This cover closes the underside and the back of a tape drive, and lets its cooling air out: 1.9 l/s. Quantity: 50,000 a year.

Datum: x from the centre plane, y from the front panel's back, z from the base, mm.

- Body: 206 long; the lid's skirts leave 144.85 between them, and its underside is at z 41.05.
- Chassis: M2 threads at z 2.2, (±64,22) and (±64,187); floor top at z 8, ending at y 205.1. Screw heads, Ø4 x 1.6, may not pass z 0.
- Bay screws, M3: (±69.75,47.7) and (±69.75,127).
- Rewinding key, for a socket in a Ø4 shaft, from below at (-13.3,55).
- Through the back: a 3 mm hex driver at x 63.84, z 17.4; a SAS plug 42.7 wide at x -26, z 34.2 to 38.5, and its mate; service headers at x 8 to 46, above z 36. The corner beyond x 62 stays open above z 36.

One L-shaped stamping of 0.6 mm DC01 steel, zinc plated, makes both the floor and the rear wall. It is 144.65 mm wide, which leaves 0.1 mm to each of the lid's skirts.

Four conical wells, 1.6 mm deep, reach the chassis threads and sink the screw heads flush with the base. Holes of 3.4 mm pass the bay screws, and a 5 mm hole passes the rewinding key.

The rear wall has 23 x 5 square holes of 4.6 mm at 5.8 mm pitch, with bars of 1.2 mm, twice the sheet's thickness. The lowest row lies mostly behind the chassis floor and its rear rib. The other four have 92 x 20.6 = 1,900 mm² open, so the air leaves at about 1 m/s.

The grid is placed so that the middle hole of its right column lies on the hex driver's line, and no separate opening is needed. Three notches in the upper edge clear the plug, the headers and the open corner.

CAD program (CadQuery, mm):

```python
"""Bottom cover."""

import cadquery as cq

WIDTH, HEIGHT, LENGTH = 146.05, 41.65, 206


def about(middle, size):
    return middle - size / 2, middle + size / 2


MOUNT_Y = (47.7, 127)
MOUNT_X = 69.75
CART_X = -13.3
CART_Y = 55
SKIN, SKIN_R, WELL_H = 0.6, 0.4, 1.6
WELL_W = 4.4
WELL_HOLE = 2.4
CORNER = (63, 188.5)
BOTTOM_SCREWS = [(x, y) for x in (-64, 64) for y in (22, 187)]
REAR_Y = LENGTH - SKIN
GEAR_Z = 11.4
GEAR_FACE = 4
WORM_Z = GEAR_Z + 1.5 * GEAR_FACE
SUPPLY = (CART_X, CART_Y)
BOARD_Z = 35
SAS = (-26, 201.3)
SAS_W = 42.7
HEADERS_X = (8, 46)


def holes(places, d, high):
    """Round tools for holes, d across, that stand on the cover's underside."""
    return cq.Workplane("XY").pushPoints(places).circle(d / 2).extrude(high)


# bent sheet: the floor and the rear wall
cover = (
    cq.Workplane("YZ")
    .polyline([
        (0, 0), (LENGTH, 0), (LENGTH, HEIGHT - SKIN),
        (REAR_Y, HEIGHT - SKIN), (REAR_Y, SKIN), (0, SKIN),
    ])
    .close()
    .extrude((WIDTH - 2 * SKIN - 0.2) / 2, both=True)
    .edges(">Y and <Z").fillet(SKIN_R + SKIN)
    .edges(cq.selectors.NearestToPointSelector((0, REAR_Y, SKIN))).fillet(SKIN_R)
)

# wells for the screws
cone = cq.Solid.makeCone(WELL_W / 2 + WELL_H, WELL_W / 2, WELL_H)
wells = cq.Workplane("XY").pushPoints(BOTTOM_SCREWS).eachpoint(lambda loc: cone.moved(loc))
cover = cover.union(wells.translate((0, 0, SKIN))).cut(wells)

cover = (
    cover
    .cut(holes(BOTTOM_SCREWS, WELL_HOLE, 3))
    .cut(holes([(s * MOUNT_X, y) for s in (-1, 1) for y in MOUNT_Y], 3.4, SKIN))
    .cut(holes([SUPPLY], 5, SKIN))  # for a hex key that rewinds the tape
)

# openings at the top of the rear wall
for (x0, x1), z in (
    (about(SAS[0], SAS_W + 3), BOARD_Z - 2),
    (HEADERS_X, BOARD_Z + 1),
    ((CORNER[0] - 1, WIDTH), BOARD_Z + 1),
):
    cover = cover.cut(
        cq.Workplane("XY", origin=(x0, REAR_Y, z)).box(x1 - x0, SKIN, HEIGHT - z, centered=False)
    )

# air outlet; the middle hole of its right column lies on the worm's axis
outlet = (
    cq.Workplane("XZ", origin=(0, REAR_Y, WORM_Z))
    .rarray(5.8, 5.8, 23, 5)
    .rect(4.6, 4.6)
    .extrude(-SKIN)
    .edges("|Y").fillet(0.8)
)

result = cover.cut(outlet)
```
